- This part joins two bent rods to a handlebar clamp, and a bottle leans against its front.
- Datum: the centre of the clamp's flat pad, 16 mm wide and 25 mm high. The pad has two M5 threads, 7.5 mm above and below the datum.
- The M5 screws have heads 8.5 mm across and 5 mm high, which must clear the bottle by 1 mm.
- Bottle: 73 mm diameter, axis vertical and 44.3 mm ahead of the pad.
- Rods: 5 mm aluminium, with vertical legs 28 mm apart, centred 6.5 mm ahead of the pad. One pair comes from below and needs 30 mm of hold; the other comes from above and needs 15 mm. The lower pair ends 4 mm above the datum.
- The rods arrive soft, yielding at 145 MPa, and can be hardened later at 175 °C.
- Jolt: 37 N at the bottle's axis, down or sideways.
- Used outdoors; 100,000 a year.

Everything this plate holds runs vertically, so one extruded section does the work: two closed sleeves, two wings and a flat web. It is 6063-T6, sawn to 47 mm, which is 30 + 15 mm of hold and 2 mm between the rod ends.

The bores are 5.3 mm, leaving 0.3 mm for bending scatter, inside 1.2 mm walls. The web lies flat on the pad, behind the sleeves. With 1.7 mm of web and a 5 mm head, the screws reach 6.7 mm from the pad; the bottle begins at 7.8 mm.

A sideways jolt bends the web with 37 N × 44 mm = 1.6 N m. Even if one wing takes it all, 47 × 1.7 mm of metal stands at about 72 MPa.

Two 5.5 mm holes are drilled in a jig. Three stakes down the back of each sleeve lock the soft rods, two for the lower rod and one for the upper. Hardening and painting follow.

The model, in CadQuery:

```python
"""Sleeve plate. x runs toward the bottle, z up. The datum, the centre of the clamp's pad, is at x = -6.5, y = 0, z = 54."""

from math import radians, tan
import cadquery as cq

rod_d = 5
leg_y = 14
plate_z, plate_h = 28, 47
sleeve_bore, sleeve_wall = 5.3, 1.2
web_x, web_t, web_w, wing_angle = -6.5, 1.7, 19, 45
stake_l, stake_w, stake_depth, stake_taper = 6, 3, 0.7, 30  # a flat punch drives the sleeve's back into the still soft rod
stake_pitch = 15
screw_clear = 5.5
screws_z, screw_spacing = 54, 15
edge_r = 0.4
stake_x = stake_depth - rod_d / 2
stake_zs = [plate_z + plate_h / 2 + i * stake_pitch for i in (-1, 0, 1)]
screw_offsets = (screw_spacing / 2, -screw_spacing / 2)


def stakes(tip_x):
    """Three tapered ridges along the back of each leg, from their tips at tip_x rearward."""
    return (
        cq.Workplane("ZY", origin=(tip_x, 0, 0))
        .pushPoints([(z, y) for y in (-leg_y, leg_y) for z in stake_zs])
        .slot2D(stake_l, stake_w)
        .extrude(sleeve_wall, taper=-stake_taper)
    )


def plate_body():
    """Web, wings and two closed sleeves."""
    knee_y, slope = web_w / 2 - web_t * tan(radians(wing_angle / 2)), tan(radians(wing_angle))
    half = [
        (web_x + web_t, knee_y),
        (web_x + web_t + (leg_y - knee_y) * slope, leg_y),
        (web_x + (leg_y - web_w / 2) * slope, leg_y),
        (web_x, web_w / 2),
    ]
    base = cq.Workplane("XY", origin=(0, 0, plate_z))
    legs = base.pushPoints([(0, leg_y), (0, -leg_y)])
    sleeves = legs.circle(sleeve_bore / 2 + sleeve_wall).extrude(plate_h)
    bores = legs.circle(sleeve_bore / 2).extrude(plate_h)
    return (
        base.polyline(half + [(x, -y) for x, y in reversed(half)])
        .close()
        .extrude(plate_h)
        .union(sleeves)
        .edges("|Z")
        .filter(lambda edge: edge.Center().x < 0)
        .fillet(edge_r)
        .cut(bores)
    )


staked = True

ridges, dents = stakes(stake_x), stakes(stake_x - sleeve_wall)
screw_holes = (
    cq.Workplane("YZ")
    .pushPoints([(0, screws_z + z) for z in screw_offsets])
    .circle(screw_clear / 2)
    .extrude(2 * web_x)
)
plate = plate_body().cut(screw_holes)
if staked:
    plate = plate.union(ridges).cut(dents)

result = plate
```
